Job: keep wash water and spray out of the electronics hatch of a drone, between a flat plastic deck and a removable canopy.

The canopy carries a closed rib, 1.4 mm wide at its tip, which stops 2 mm above the deck when the screws are tight. Measured from the aircraft's centre, nose toward -y, the rib's centreline passes through (±122, -178), (±122, -262) and (±100, -280), joined by straight lines. The hatch's rear edge is at y = -181 and its sides are at x = ±114. The nearest screw bosses leave room out to x = ±128.

The canopy comes off for service several times a season and must seal again each time. A few small screws close it, so it can't take much force. 2,000 a year.

Small screws and a moulded canopy call for something that seals at low pressure. Closed-cell EPDM foam does, and it doesn't soak up water.

The sheet is 3 mm thick. With the rib stopping at 2 mm, it is squeezed by a third, and the narrow tip concentrates the pressure. The strip is 6 mm wide and centred on the rib, so the canopy can sit more than 2 mm to either side and still land on foam. Its outer edge at x = ±125 stays 3 mm inside the limit, and its inner edge just reaches the hatch's rear edge.

I keep it as one closed ring, because a joint would be the first place to leak. A flat ring of constant thickness comes off a steel-rule die in one stroke; its corners are rounded at 4 mm.

A loose ring has nothing to hold it while the canopy is off, and if it slips by more than 2.3 mm the rib starts to miss the foam. So I order the sheet with a water-resistant acrylic adhesive on one face, and the ring is stuck to the clean, dry deck without stretching it: its inner edge flush with the hatch's rear edge, and 5 mm outside the hatch at each side. The face under the rib stays bare, so the canopy lifts off and leaves the ring in place.

The part in FreeCAD (millimetres):

```python
"""Canopy gasket, cut from foam sheet with an adhesive back, which sticks to the deck at z = 0."""

import FreeCAD as App
import Part
from FreeCAD import Vector
from math import sin, tan

GASKET_T = 3
SEAL_W = 6
FRONT_SEAL = [(122, -178), (122, -262), (100, -280)]  # the +x half of the rib's centreline


def both(half):
    """An outline from its +x half."""
    return half + [(-x, y) for x, y in reversed(half)]


def inset(points, by):
    """The clockwise outline with each side moved inward."""
    points = [Vector(x, y, 0) for x, y in points]
    out = []
    for a, b, c in zip(points[-1:] + points[:-1], points, points[1:] + points[:1]):
        p, q = (b - a).normalize(), (c - b).normalize()
        k = by / (1 + p.dot(q))
        out.append((b.x + k * (p.y + q.y), b.y - k * (p.x + q.x)))
    return out


def sketch(points, r):
    """A polygon with corners of radius r."""
    points = [Vector(x, y, 0) for x, y in points]
    corners, edges = [], []
    for before, tip, after in zip(points[-1:] + points[:-1], points, points[1:] + points[:1]):
        a, b = (before - tip).normalize(), (after - tip).normalize()
        half = a.getAngle(b) / 2
        middle = (a + b).normalize()
        corners.append((tip + a * (r / tan(half)), tip + middle * (r / sin(half) - r), tip + b * (r / tan(half))))
    for corner, following in zip(corners, corners[1:] + corners[:1]):
        edges.append(Part.Arc(*corner).toShape())
        edges.append(Part.LineSegment(corner[-1], following[0]).toShape())
    return Part.Face(Part.Wire(edges))


def prism(points, z0, z1, r):
    face = sketch(points, r)
    face.translate(Vector(0, 0, z0))
    return face.extrude(Vector(0, 0, z1 - z0))


half = FRONT_SEAL

seal = prism(inset(both(half), -SEAL_W / 2), 0, GASKET_T, r=4)
seal = seal.cut(prism(inset(both(half), SEAL_W / 2), 0, GASKET_T, r=4))

result = seal
Part.show(result)
```
